- Outer half of the folding joint in a quadcopter's arm; 600 a year.
- Datum: joint face and arm axis.
- Arm tube: 40 outside, starts 13 mm out from the face. Leads need a 34 mm passage.
- Inner half: a flat ring, radius 19 to 24, meets this part. Forks at both sides are open from 12.5 below the axis to 13 above.
- Hinge: vertical 8 mm pin in the face's plane, 35 to one side, in two bushes 10 outside and 8 long. A 1 mm lining and a 1.5 mm washer lie above and below this part.
- Lock: a bush 13 outside, centred 34.7 to the other side and 0.15 out. It is turned to adjust it, then must be held.
- Motion: 135 degrees about the hinge; the folded stop is the inner half's flank, 24 from its axis.
- Load: 200 N upward, 425 out from the face: 85 N m, proof 165.

Ring and side tongues share one constant section, so I extrude it in 6061, turn the barrel and mill the tongues. That removes far less metal than a solid block.

The tongues are 20 mm thick. With linings and washers the hinge's tongue fills 25 of the fork's 25.5 mm. The joint face is relieved by 0.5 mm except for two 12 mm lands, at top and bottom, so contact stays where the lever against bending is longest.

The barrel is 50 mm across and 90 long. The tube is bonded in a 40.2 mm bore on two lands, 18 and about 14 mm long; between them the bore is opened to leave a 1.5 mm wall. There, 79 N m over 2,690 mm³ gives 29 MPa even without the tube's help. An M3 screw pins the bond.

A rounded heel beside the hinge meets the inner half's flank at 135 degrees. An M4 thread from the outboard side holds the lock bush as set.

CAD program (FreeCAD, mm):

```python
"""Arm socket."""

import math

import FreeCAD as App
import Part
from FreeCAD import Vector

SIDES = (1, -1)
X = Vector(1, 0, 0)
Z = Vector(0, 0, 1)


def polar(radius, degrees):
    return Vector(radius * math.cos(math.radians(degrees)), radius * math.sin(math.radians(degrees)), 0)


PIN_Y = 35
KNUCKLE_R = 9
LAND_W, LAND_RELIEF = 12, 0.5
FOLD = 135
TONGUE = 10
BUSH_D = 10
LEAD_IN = 0.5
ROOT_RING, ARM_RING, HINGE_BORE, HINGE_MOUTH, HINGE_RECESS, SOCKET_SWING = 24, 25.5, 34, 2, 27, 55
ARM_SOCKET_D = 50
ARM_SOCKET_L = 90
SOCKET_BORE, SOCKET_FLOOR, SOCKET_SCREW = 40.2, 13, 26  # bond line 0.1
RELIEF_WALL, RELIEF_FROM, RELIEF_TO = 1.5, 31, 76  # each socket holds its tube on two lands
HEEL_R, HEEL_AT = 3, 10
HEEL_ANGLE = 180 + FOLD - math.degrees(math.asin((PIN_Y - ROOT_RING - HEEL_R) / HEEL_AT))
LOCK_DRAW = 0.15
LOCK_BUSH_D = 13
LOCK_ECCENTRIC = 0.3


def line(start, end):
    return Part.LineSegment(start, end).toShape()


def arc(centre, radius, start, end):
    """An arc in the XY plane between two angles."""
    points = [centre + polar(radius, a) for a in (start, (start + end) / 2, end)]
    return Part.Arc(*points).toShape()


def revolved(points):
    """A solid turned about the X axis; the points are radius and distance from the joint face."""
    corners = [Vector(x, r, 0) for r, x in points]
    return Part.Face(Part.makePolygon(corners + corners[:1])).revolve(Vector(), X, 360)


def arm_socket_section(start, length):
    """The extruded section: a ring with a tongue on each side."""
    width = 2 * (PIN_Y + HEEL_AT + HEEL_R + 0.5)
    ring = Part.makeCylinder(ARM_RING, length, Vector(start, 0, 0), X)
    tongues = Part.makeBox(length, width, 2 * TONGUE, Vector(start, -width / 2, -TONGUE))
    return ring.fuse(tongues)


def knuckle_plan():
    """A socket from above: its two knuckles reach over the joint face. The heel is the folded stop."""
    fillet = 6.2
    turn = math.degrees(math.acos(fillet / (KNUCKLE_R + fillet)))
    fillet_y = PIN_Y - math.sqrt((KNUCKLE_R + fillet) ** 2 - fillet ** 2)
    side = PIN_Y + KNUCKLE_R
    pin = Vector(0, -PIN_Y, 0)
    heel = pin + polar(HEEL_AT, HEEL_ANGLE)
    front = HEEL_ANGLE - math.degrees(math.acos((KNUCKLE_R - HEEL_R) / HEEL_AT))
    return Part.Face(Part.Wire([
        line(Vector(100, side, 0), Vector(0, side, 0)),
        arc(Vector(0, PIN_Y, 0), KNUCKLE_R, 90, 180 + turn),
        arc(Vector(-fillet, fillet_y, 0), fillet, turn, 0),
        line(Vector(0, fillet_y, 0), Vector(0, -fillet_y, 0)),
        arc(Vector(-fillet, -fillet_y, 0), fillet, 0, -turn),
        arc(pin, KNUCKLE_R, 180 - turn, front),
        line(pin + polar(KNUCKLE_R, front), heel + polar(HEEL_R, front)),
        arc(heel, HEEL_R, front, 280),
        line(heel + polar(HEEL_R, 280), Vector(29, -side, 0)),
        line(Vector(29, -side, 0), Vector(100, -side, 0)),
        line(Vector(100, -side, 0), Vector(100, side, 0)),
    ]))


def socket_outside(d, length, lug):
    """Radius and distance from the joint face: the barrel, and the cone that runs up the lugs."""
    return [(d / 2 - 1.5, length), (d / 2, length - 1.5), (d / 2, lug + 6), (SOCKET_SWING, lug)]


def socket_bore(length):
    return [(SOCKET_BORE / 2 + 0.5, length), (SOCKET_BORE / 2, length - 0.5), (SOCKET_BORE / 2, SOCKET_FLOOR), (HINGE_BORE / 2, SOCKET_FLOOR)]


ARM_LUG = 14
KNUCKLE_STOCK = 10
JOINT_FACE = [(HINGE_RECESS, -KNUCKLE_STOCK), (HINGE_RECESS, 0), (HINGE_BORE / 2 + HINGE_MOUTH, 0), (HINGE_BORE / 2, HINGE_MOUTH)]  # the leads' sleeve runs over its chamfer


def hinge_socket(d, length, lug):
    part = arm_socket_section(-KNUCKLE_STOCK, length + KNUCKLE_STOCK)
    plan = knuckle_plan().extrude(Vector(0, 0, 2 * SOCKET_SWING))
    part = part.common(plan.translated(Vector(0, 0, -SOCKET_SWING)))
    part = part.cut(revolved([*socket_outside(d, length, lug), (SOCKET_SWING, length + 1), (d / 2 - 1.5, length + 1)]))
    part = part.cut(revolved([(0, -KNUCKLE_STOCK), *JOINT_FACE, *reversed(socket_bore(length)), (0, length)]))
    part = part.cut(Part.makeCylinder(d / 2 - RELIEF_WALL, RELIEF_TO - RELIEF_FROM, Vector(RELIEF_FROM, 0, 0), X))
    # M3 for the screw that pins the bonded tube
    part = part.cut(Part.makeCylinder(1.5, 16, Vector(SOCKET_SCREW, 0, -d / 2 - 8), Z))
    return part.removeSplitter()


LOCK_SEAT = (LOCK_DRAW, PIN_Y - LOCK_ECCENTRIC)
TONGUE_HOLES = [((0, -PIN_Y), BUSH_D), (LOCK_SEAT, LOCK_BUSH_D)]


def face_relief():
    """The joint face beside its two lands."""
    radius, fillet = HINGE_RECESS - 0.2, 3.2
    x = LAND_W / 2 + fillet
    y = math.sqrt((radius - fillet) ** 2 - x ** 2)
    turn = math.degrees(math.atan2(y, x))
    face = Part.Face(Part.Wire([
        line(Vector(LAND_W / 2, -y, 0), Vector(LAND_W / 2, y, 0)),
        arc(Vector(x, y, 0), fillet, 180, turn),
        arc(Vector(), radius, turn, -turn),
        arc(Vector(x, -y, 0), fillet, -turn, -180),
    ]))
    return [face, face.rotated(Vector(), Z, 180)]


part = hinge_socket(ARM_SOCKET_D, ARM_SOCKET_L, ARM_LUG)
for face in face_relief():
    # from the XY plane to the YZ plane
    part = part.cut(face.extrude(Vector(0, 0, LAND_RELIEF)).rotated(Vector(), Vector(1, 1, 1), 120))
for point, d in TONGUE_HOLES:
    part = part.cut(Part.makeCylinder(d / 2, 2 * TONGUE + 2, Vector(*point, -TONGUE - 1), Z))
    for s in SIDES:  # lead-in chamfers
        part = part.cut(Part.makeCone(d / 2 + LEAD_IN, d / 2, LEAD_IN, Vector(*point, s * TONGUE), Vector(0, 0, -s)))
# M4 for the screw that keeps the lock bush as set
part = part.cut(Part.makeCylinder(2, 2 * ARM_LUG, Vector(*LOCK_SEAT, 0), X))

result = part.removeSplitter()
Part.show(result)
```
